- A sunshade for a camera head that works outdoors at up to 50 °C. It keeps sun off the roof, the upper sides and, when high, the windows.
- Datum: the head's front face, the middle plane and the height of the screw seats.
- Seats: M4 threads at x ±80, 5 mm and 279 mm behind the face.
- The head's lid lies 8 mm below the seats, and air must pass over it and out at the sides.
- The sides lean out from x ±97 at the seats to ±117, 63 mm lower. Over the first 42 mm behind the face they are 4 mm wider, and again over the last 10 mm ahead of the tail.
- Below and behind these sides the head steps out, to x ±124 at most: 67 mm below the seats (64 mm near the face), and at the tail along a slope from 292 mm behind the face at the seats to 250 mm, 63 mm lower. For the shade's bends the head's top 3 mm is cut away outside x ±98, back to 293.5 mm behind the face.
- Windows: 65 mm across, at x ±62, 63 mm below the seats.
- Rain, wind and hands.
- 150 a year; the edge tumbler takes parts up to 300 mm.

Sheet metal gives a thin, stiff shade without a tool. I use 2 mm 5052, which bends well and resists weather, cut by laser, folded twice and painted.

The roof rests on the four seats and keeps the 8 mm air gap above the lid. Its skirts lean out at 18°, parallel to the head's sides, with about 4 mm between them for the air. Near the face and the tail, where the head is wider, they lie close, and their rear edges slope with the tail's step. They end 63 mm down, where the hood is widest at 248 mm.

In front the roof reaches 69 mm past the face. The windows' middles lie 63 mm below its underside, so they are shaded once the sun ahead stands above about 42°. The skirts' front edges slope back from the tip to the face, which opens the view to the sides.

At 362 mm the hood is too long for the tumbler, so a mill breaks its edges from both sides. Four 4.5 mm holes take the screws.

The model, in CadQuery:

```python
"""Hood. The front is -y. The origin lies on the head's tilt axis: the face is at y = -187 and the screw seats are at z = 169."""

import math

import cadquery as cq

CLEAR = {3: 3.4, 4: 4.5, 5: 5.5, 6: 6.6}


def pair(x, y):
    return [(x, y), (-x, y)]


def mirrored(half):
    return [*half, *((-p[0], *p[1:]) for p in reversed(half) if p[0])]


FACE_Y = -187
HEAD_TOP = 171
HOOD_T = 2
VISOR = (103, -256, HEAD_TOP)
H_TOP = (103, 106, HEAD_TOP)
H_CREASE = (124, FACE_Y, 106)
H_BACK = (124, 62, 106)
FACE_T = 10
HOOD_FRONT = pair(80, FACE_Y + FACE_T / 2)
HOOD_REAR = pair(80, 92)

# The sloping side: its width down the slope and its outward normal
run, drop = H_CREASE[0] - H_TOP[0], H_TOP[2] - H_CREASE[2]
slope = math.hypot(run, drop)
nx, nz = drop / slope, run / slope

# The section of the folded sheet
section = mirrored([
    (H_TOP[0] - HOOD_T * (1 - nz) / nx, HEAD_TOP - HOOD_T),
    (H_CREASE[0] - HOOD_T * nx, H_CREASE[2] - HOOD_T * nz),
    (H_CREASE[0], H_CREASE[2]),
    (H_TOP[0], HEAD_TOP),
])
hood = (
    cq.Workplane("XZ", origin=(0, H_TOP[1], 0))
    .polyline(section).close()
    .extrude(H_TOP[1] - VISOR[1])
    .edges("|Y").edges(">>Z[-2]").fillet(2.5)
    .edges("|Y and >Z").fillet(2.5 + HOOD_T)
)

# The slanting ends of the sides, drawn on the side with x along y and y up the slope
side = cq.Plane(origin=(H_TOP[0], 0, HEAD_TOP), xDir=(0, 1, 0), normal=(nx, 0, nz))
step = -0.06 * slope
ends = (
    cq.Workplane(side)
    .polyline([(H_CREASE[1], -slope), (VISOR[1], -slope), (VISOR[1], step)]).close()
    .polyline([
        (H_TOP[1] + (H_BACK[1] - H_TOP[1]) * 0.06, step),
        (H_BACK[1], -slope),
        (H_TOP[1], -slope),
        (H_TOP[1], step),
    ]).close()
    .extrude(HOOD_T + 1, both=True)
)
hood = hood.cut(ends).cut(ends.mirror("YZ"))

hood = (
    hood.faces(">Z").workplane(origin=(0, 0, HEAD_TOP))
    .pushPoints(HOOD_FRONT + HOOD_REAR)
    .hole(CLEAR[4], HOOD_T)
)

result = hood
```
